Design the piece that ties a prosthetic foot's carbon leaf to the leg above, for a 125 kg wearer.

The datum is the leaf's flat top: x toward the toe, z square to the face. The leaf is 7.5 mm thick and about 48 mm wide, with 6.6 mm holes at (−34, 0) and (−22.5, ±10) for M6 bolts, driven from above into a nut plate below. Their heads are 10 mm across and 4 mm high. A glass ply on each face of the leaf there parts its carbon from steel.

On top we need the standard male pyramid: dome radius 25, four faces at 14°, 16 across the top, ending 33.5 from the dome's centre. That centre lies at x = 1.4, z = −2.2, and the axis leans back 14.5° from the leaf's normal.

Toe-off puts 1.5 kN on the leaf at about x = 110, at every step; the ultimate load is 4.5 kN. The leaf bends, and no edge may cut it. A rubber filler will be moulded to any gap you leave. Sweat and salt water occur. We build 1,000 a year.

The pyramid's neck is only about 12 mm square and the standard fixes it. I estimate 530 MPa at its corners at toe-off, so I choose stainless 420, hardened to 45 HRC, which yields at about 1,250. The neck has roots of 3 mm radius.

With the dome leaning 14.5° from the base, bar would waste much metal, so the blank is forged and the working faces milled. It is then polished and passivated.

The base lies flat on the leaf behind x = −8. Ahead of that the nose lifts on a 48 mm radius, and a fulcrum 29 mm wide stands out of it, crowned to 120 mm from x = 4. The bending leaf rolls on this crown instead of meeting an edge.

The body is 44 mm wide and 65 long, round at both ends. The bolt heads sit in 10.5 mm counterbores, with 2.5 mm of steel under them. A stepped hollow behind the fulcrum takes out weight.

The part in CadQuery (millimetres):

```python
"""Foot adapter. Its origin is the dome's centre, with z up the pyramid's axis; UNDERSIDE places the datum on the leaf's top there."""

from math import hypot, radians, sqrt, tan
import cadquery as cq

TAIL_Z, TAIL_SLOPE = 30.4, 9  # height of the leaf's top in the standing foot, and its fall toward the toe
DOME_AT = (1, 0, 28)  # centre of the foot's dome
ADAPTER_LEAN = 5.5
DOME_R = 25
PYRAMID_W, PYRAMID_D, PYRAMID_SLOPE, PYRAMID_FOOT, PYRAMID_TOP = 16, 20, 14, 22, 33.5
PYRAMID_LAND, PYRAMID_ROOT, PYRAMID_EDGE = 1, 3, 0.7  # the neck is 12.4 square: 170 MPa at toe-off, 530 at its corners
ADAPTER_W, ADAPTER_TAIL, ADAPTER_TOP, DOME_BLEND = 44, 21, 15.3, 3
NOSE_FROM, NOSE_R = -8, 48
FULCRUM_W, FULCRUM_FROM, FULCRUM_TO, FULCRUM_R = 29, 4, 13.5, 120
FULCRUM_END, FULCRUM_ROOT, FULCRUM_EDGE = 1, 3.2, 0.6
CAVE, CAVE_FRONT, CAVE_CORNER, CAVE_BLEND = [(33, 13), (24, 16.5)], 2.3, 5.5, 2  # the hollow behind the fulcrum, in two steps (diameter, height)
BOLTS = [(-34, 0), (-22.5, -10), (-22.5, 10)]  # 10 N m clamps each with 9 kN; the rear one is pulled with 2 kN at toe-off, 5.6 kN at most
BOLT_HOLE, BOLT_BORE, BOLT_SEAT = 6.6, 10.5, 2.5  # the holes under the heads
WEDGE_FLARE = [(0, 0), (4, 0.3), (8, 2)]  # sides of the rubber filler (height, flare); only the last height is used here, for the block from which the fulcrum is cut
EDGE = 0.5
BREAK = 0.3
FAR = 60  # beyond any piece's side


def dome_rise(r, off=0):
    """Height over the dome's centre, at radius r, of the dome or of a sphere that lies off it."""
    return sqrt((DOME_R + off)**2 - r**2)


TAIL = cq.Location((0, 0, TAIL_Z), (0, TAIL_SLOPE, 0))
ADAPTER = cq.Location(DOME_AT, (0, -ADAPTER_LEAN, 0))
UNDERSIDE = ADAPTER.inverse * TAIL if not callable(ADAPTER.inverse) else ADAPTER.inverse() * TAIL


def pyramid_half(z):
    return PYRAMID_W / 2 - (PYRAMID_TOP - PYRAMID_LAND - z) * tan(radians(PYRAMID_SLOPE))


def side_view():
    """Workplane for a side view that is drawn out by 2 * FAR, across the whole foot."""
    return cq.Workplane("XZ", origin=(0, FAR, 0))


def pyramid_flank():
    """What is milled off the round stub for one face: a land, the face and its round root."""
    root, side = (pyramid_half(PYRAMID_FOOT), PYRAMID_FOOT), PYRAMID_W / 2
    return (
        side_view()
        .polyline([root, (PYRAMID_D, PYRAMID_FOOT), (PYRAMID_D, PYRAMID_TOP + 1), (side, PYRAMID_TOP + 1), (side, PYRAMID_TOP - PYRAMID_LAND)])
        .close()
        .extrude(2 * FAR)
        .edges(cq.selectors.NearestToPointSelector((root[0], 0, root[1])))
        .fillet(PYRAMID_ROOT)
    )


def under_adapter(start=NOSE_FROM, radius=NOSE_R):
    """What lies under the foot adapter: the leaf, and the gap that opens under the adapter's nose."""
    end = start + radius
    return (
        side_view()
        .moveTo(end, radius)
        .lineTo(end, -FAR)
        .lineTo(-FAR, -FAR)
        .lineTo(-FAR, 0)
        .lineTo(start, 0)
        .tangentArcPoint((end, radius), relative=False)
        .close()
        .extrude(2 * FAR)
    )


def gap(x, start=NOSE_FROM, radius=NOSE_R):
    """A point (x, height) on the arc that rises from the leaf at start."""
    return x, radius - sqrt(radius**2 - (x - start)**2)


def fulcrum():
    """The crowned fulcrum, with the piece of the nose into which it runs."""
    back, top = NOSE_FROM / 2, WEDGE_FLARE[-1][0]
    front = back + ADAPTER_W / 2
    end, root = gap(FULCRUM_TO, FULCRUM_FROM, FULCRUM_R), gap(FULCRUM_TO)
    side = (
        side_view()
        .moveTo(back, 0)
        .lineTo(FULCRUM_FROM, 0)
        .threePointArc(gap((FULCRUM_FROM + FULCRUM_TO) / 2, FULCRUM_FROM, FULCRUM_R), end)
        .lineTo(*root)
        .threePointArc(gap((FULCRUM_TO + front) / 2), gap(front))
        .lineTo(front, top)
        .lineTo(back, top)
        .close()
        .extrude(2 * FAR)
        .edges(cq.selectors.NearestToPointSelector((end[0], 0, end[1])))
        .fillet(FULCRUM_END)
        .edges(cq.selectors.NearestToPointSelector((root[0], 0, root[1])))
        .fillet(FULCRUM_ROOT)
    )
    block = (
        cq.Workplane("XY")
        .box(2 * FAR, FULCRUM_W, FAR, centered=(True, True, False))
        .edges("|X")
        .chamfer(FULCRUM_EDGE)
    )
    return side.intersect(block)


def adapter_plan(bottom, top):
    """The adapter's outline, drawn out from bottom to top."""
    return (
        cq.Workplane("XY", origin=(-ADAPTER_TAIL / 2, 0, bottom))
        .slot2D(ADAPTER_TAIL + ADAPTER_W, ADAPTER_W)
        .extrude(top - bottom)
    )


def dome():
    """The dome, and the round stub from which the pyramid is milled."""
    r, rim = PYRAMID_D / 2, ADAPTER_W / 2 - EDGE
    # centres of the blends at the dome's foot and at the stub's
    foot = (dome_rise(ADAPTER_TOP + DOME_BLEND, DOME_BLEND), ADAPTER_TOP + DOME_BLEND)
    neck = (r + PYRAMID_EDGE, dome_rise(r + PYRAMID_EDGE, PYRAMID_EDGE))

    def on_dome(p):
        return tuple(c * DOME_R / hypot(*p) for c in p)

    return (
        cq.Workplane("XZ")
        .moveTo(0, ADAPTER_TOP - 1)
        .lineTo(rim, ADAPTER_TOP - 1)
        .lineTo(rim, ADAPTER_TOP)
        .lineTo(foot[0], ADAPTER_TOP)
        .tangentArcPoint(on_dome(foot), relative=False)
        .tangentArcPoint(on_dome(neck), relative=False)
        .tangentArcPoint((r, neck[1]), relative=False)
        .lineTo(r, PYRAMID_TOP - PYRAMID_EDGE)
        .lineTo(r - PYRAMID_EDGE, PYRAMID_TOP)
        .lineTo(0, PYRAMID_TOP)
        .close()
        .revolve(360, (0, 0, 0), (0, 1, 0))
    )


def cave(d, top):
    half = sqrt((d / 2)**2 - CAVE_FRONT**2)
    return (
        cq.Workplane("XY")
        .moveTo(CAVE_FRONT, half)
        .threePointArc((-d / 2, 0), (CAVE_FRONT, -half))
        .close()
        .extrude(top)
        .edges("|Z")
        .fillet(CAVE_CORNER)
        .faces(">Z")
        .edges()
        .fillet(CAVE_BLEND)
    )


def make_foot_adapter():
    part = (
        adapter_plan(ADAPTER_TOP - DOME_R, ADAPTER_TOP)
        .faces(">Z")
        .edges()
        .chamfer(BREAK)
        .cut(cq.Workplane(obj=under_adapter().val().moved(UNDERSIDE)))
        .union(cq.Workplane(obj=fulcrum().val().moved(UNDERSIDE)))
        .intersect(adapter_plan(-FAR, FAR))
        .union(dome())
    )
    for i in range(4):
        part = part.cut(pyramid_flank().rotate((0, 0, 0), (0, 0, 1), 90 * i))
    for step in CAVE:
        part = part.cut(cave(*step))
    heads = cq.Plane(UNDERSIDE * cq.Location((0, 0, BOLT_SEAT + DOME_R)))
    return (
        part.copyWorkplane(cq.Workplane(heads))
        .pushPoints(BOLTS)
        .cboreHole(BOLT_HOLE, BOLT_BORE, DOME_R)
    )


result = make_foot_adapter()
```
